- Body of a road wheel that guides a ring-mesh track, 37.3 mm wide, under a small robot.
- Datum: the wheel's axis and mid-plane.
- Tyre: rubber hose, 90 mm outside with a 3 mm wall, glued on.
- Side discs: 2 mm thick, 98 mm across, with a 19.4 mm hole, glued to both faces. The track runs between them.
- Two 626 bearings, 6 × 19 × 6 mm, with inner rings 10.2 mm across. Their outer rings are glued in. Their outer faces are flush with the discs' outer faces.
- Axle: 6 mm, fixed, with 43.6 mm between its shoulder and clip.
- Load: up to 182 N radially at the mid-plane; slow rolling on dry floors.
- Six a year.

The core fills a large space under a small load, so it should be light and easy to glue. I turn it from a stack of plywood glued together, 84 mm across to suit the hose.

Its length of 39 mm leaves the track 1.7 mm of side play between the discs. With both discs on, the wheel is 43 mm wide and turns freely in the axle's 43.6 mm.

Each face has a bearing seat 19.1 mm across and 4 mm deep. The bearing stands out by the other 2 mm, into the disc's hole, and ends flush. A 0.5 mm lead-in at the mouth leaves 3.5 mm of the seat to bear. Half the load on one seat is 91 N / (19 × 3.5 mm) = 1.4 MPa, which is little for plywood. A 15 mm bore joins the seats. It leaves a 2 mm shoulder behind each outer ring and clears the inner ring.

The model, in CadQuery:

```python
"""Wheel core. Its axis is z and one face lies on z = 0, so the wheel's mid-plane is z = 19.5."""

import cadquery as cq

SEAT_PLAY = 0.1
BEARING_626 = (6, 19, 6, 10.2)
SEAT_LEAD_IN = 0.5
TYRE_D = 90
TYRE_T = 3
TYRE_W = 39
DISC_T = 2
WHEEL_BORE = 15

outside, width = BEARING_626[1] + SEAT_PLAY, BEARING_626[2]
core = (
    cq.Workplane("XY")
    .circle(TYRE_D / 2 - TYRE_T)
    .circle(WHEEL_BORE / 2)
    .extrude(TYRE_W)
)
# seats of two 626 bearings
for face in ("<Z", ">Z"):
    core = core.faces(face).workplane().circle(outside / 2).cutBlind(-(width - DISC_T))
core = core.faces("<Z or >Z").edges(cq.selectors.RadiusNthSelector(0)).chamfer(SEAT_LEAD_IN)

result = core
```
